A busbar adapter is swung onto an omega rail and must lock there by itself, then let go when one finger pulls forward with under 20 N just below the adapter's plate. Sizes are in mm back from the plate's front and up from its lower edge. The moving part turns on a 5 mm shoulder at 13 back, 110.5 up, in a space 2.5 wide between a web and the rivet's head; a second such shoulder stands at 20 back, 63 up. The rail's lower lip is 36 to 38 back with its lower edge 99 up, and the rail's mounting panel is 51 back. A coil spring 8 across, 15 long, pushes at 26.8 back, 90.8 up, 24 from the pivot, with 17 N fitted and 37 N at full release. Locked, it holds when a pull on the adapter presses the lip rearwards against it with 232 N. 4,000 a year.

One profile does the locking, guiding and releasing, so I cut it by laser from 2 mm DC01, fold the grip and zinc-plate it. In the 2.5 space it has 0.25 free on each side.

A ramp at the rear lets the lip push the lever aside. In front of it a sloping seat bears on the lip's rear corner and takes up play. The catch's face stands nearly square to the line from the pivot, so the 232 N passes close to the pivot and does not open the lever. With the lever 3° from its rest, the catch overlaps the lip by 2.9; at 11° it is almost 1 clear. A curved slot round the second shoulder sets those 11°.

The stem runs down to a grip 22 wide, reaching 7 below the plate. It lies about 110 from the pivot, so the finger needs 37 x 24 / 110 = 8 N.

CAD program (CadQuery, mm):

```python
"""Latch lever."""

from math import atan2, cos, hypot, radians, sin
import cadquery as cq

SHEET, BEND_R = 2, 1
PIVOT, GUIDE = (13, 110.5), (20, 63)  # y, z of the two rivet shoulders
BOSS_R = 7
SWING = 11
GRIP_Y, GRIP_Z, GRIP_L, GRIP_R = 38, (-7, 8), 22, 3
STEM_Y = (26, GRIP_Y - 2 * SHEET)
LEVER = [  # y, z and radius of each corner: stem, ramp, catch, seat, boss, guide
    (STEM_Y[0], GRIP_Z[0], 2), (STEM_Y[1], GRIP_Z[0], 0), (STEM_Y[1], GRIP_Z[1], 0), (36, 72, 10), (48, 90, 2), (48, 93, 2),
    (41.2, 103.3, 0.5), (40.5, 103.3, 0.5), (39.8, 100.9, 0.3), (34, 98, 2), (PIVOT[0], PIVOT[1], 0), (7.5, 107, 0),
    (20, 88, 0), (13.5, 75, 0), (13.5, 57, 5), (STEM_Y[0], 40, 10)]
RIVET_SHOULDER = 5
RIVET_PLAY = 0.2
SPRING_L = 15
SPRING_D = 8
SPRING_ARM = 24
SPRING_LEAN = 35
TANG = 3


def rounded_outline(corners):
    points = [corner[:2] for corner in corners]
    outline = cq.Sketch().polygon(points + points[:1])
    for y, z, radius in corners:
        if radius:
            outline = outline.reset().vertices(cq.selectors.NearestToPointSelector((y, z, 0))).fillet(radius)
    return outline.reset()


def guide_slot():
    """The arc that the guide rivet runs in, around the pivot."""
    reach = (GUIDE[0] - PIVOT[0], GUIDE[1] - PIVOT[1])
    length = hypot(*reach)
    spare = RIVET_PLAY / length
    start = atan2(reach[1], reach[0]) + spare
    end = start + radians(SWING) - 2 * spare
    middle = (start + end) / 2
    half = RIVET_SHOULDER / 2 + RIVET_PLAY
    inner, outer = length - half, length + half

    def at(radius, angle):
        return (PIVOT[0] + radius * cos(angle), PIVOT[1] + radius * sin(angle))

    return (
        cq.Workplane("YZ")
        .moveTo(*at(outer, start))
        .threePointArc(at(outer, middle), at(outer, end))
        .tangentArcPoint(at(inner, end), relative=False)
        .threePointArc(at(inner, middle), at(inner, start))
        .tangentArcPoint(at(outer, start), relative=False)
        .close()
        .extrude(-SHEET)
    )


def lever_plate():
    """The sloping seat presses the lower lip's rear corner; the catch above it faces the pivot, so a pull can't open it"""
    boss = cq.Workplane("YZ").center(*PIVOT).circle(BOSS_R).extrude(-SHEET)
    pivot_hole = cq.Workplane("YZ").center(*PIVOT).circle((RIVET_SHOULDER + RIVET_PLAY) / 2).extrude(-SHEET)
    spring_top = (
        cq.Workplane("YZ")
        .transformed(offset=(PIVOT[0], PIVOT[1], 0), rotate=(0, 0, SPRING_LEAN))
        .center(0, -SPRING_ARM)
    )
    window = (
        spring_top.center(-SPRING_L, 0)
        .rect(2 * SPRING_L, SPRING_D + 4)
        .extrude(-SHEET)
        .edges("|X")
        .fillet(1)
    )
    tang = spring_top.rect(2 * TANG, TANG).extrude(-SHEET).edges("|X").fillet(1)
    return (
        cq.Workplane("YZ")
        .placeSketch(rounded_outline(LEVER))
        .extrude(-SHEET)
        .union(boss)
        .cut(pivot_hole)
        .cut(guide_slot())
        .cut(window)
        .union(tang)
    )


# The grip stands out below the plate: a finger pulls it forward, which also swings the unit out
bend = SHEET + BEND_R
grip = (
    cq.Workplane("XY", origin=(0, 0, GRIP_Z[0]))
    .moveTo(0, STEM_Y[1])
    .lineTo(0, GRIP_Y - bend)
    .tangentArcPoint((-bend, GRIP_Y), relative=False)
    .lineTo(-GRIP_L, GRIP_Y)
    .lineTo(-GRIP_L, GRIP_Y - SHEET)
    .lineTo(-bend, GRIP_Y - SHEET)
    .tangentArcPoint((-SHEET, GRIP_Y - bend), relative=False)
    .lineTo(-SHEET, STEM_Y[1])
    .close()
    .extrude(GRIP_Z[1] - GRIP_Z[0])
    .edges("|Y")
    .edges("<X")
    .fillet(GRIP_R)
)

result = lever_plate().union(grip)
```
